At the top of a soccer robot's tower, four legs end and four threaded rods go on up to the camera and its mirror. The joint between them is to be designed.

Datum: the camera's vertical axis and the top faces of the legs' tabs.
- Tabs: four, level, 18 mm wide, on the diagonals.
- Rods: M5, vertical, at x = ±45 and y = ±45 mm. A nut closes each joint from below, and a coupling nut 8 mm across flats from above.
- The same rods position the camera plate 58 mm and the mirror plate 185 mm above the datum, so their spacing must match in all three places.
- Camera body: 29 mm in x, 44 mm in y. It hangs down to 17 mm below the datum and must not touch.
- Load: the head's weight, and a ball that may strike it at 8 m/s.
- Quantity: six a year.

Everything here happens in one plane, so a flat plate is enough: 6061-T6, 6 mm thick, laser-cut, with no bends and no tooling.

It is 108 mm square. That leaves 9 mm from each rod's centre to the edges, more than the coupling nut needs, and it covers the ends of the leg tabs. The plate closes the four legs into a ring, so a knock on one corner is shared.

A 40 x 56 mm window lets the camera hang through with 5.5 mm free in x and 6 mm in y. At least 26 mm of plate remains on every side of it.

The rod holes decide whether camera and mirror line up. They are drilled to 5.2 mm, not laser-cut, in the same jig as the two plates above. Each rod then has 0.1 mm of play all round, and the spacing repeats from plate to plate.

The model, in CadQuery:

```python
"""Collar."""

import cadquery as cq

ROD_HALF = 45
COLLAR_T = 6
COLLAR_W = 108
COLLAR_WINDOW = (40, 56)


def corners(x, y):
    return [(-x, -y), (x, -y), (x, y), (-x, y)]


RODS = corners(ROD_HALF, ROD_HALF)

window = cq.Workplane("XY").rect(*COLLAR_WINDOW).extrude(COLLAR_T).edges("|Z").fillet(4)

collar = (
    cq.Workplane("XY")
    .rect(COLLAR_W, COLLAR_W)
    .extrude(COLLAR_T)
    .edges("|Z")
    .fillet(6)
    .cut(window)
    .faces(">Z")
    .workplane(origin=(0, 0, COLLAR_T))
    .pushPoints(RODS)
    .hole(5.2)
)

result = collar
```
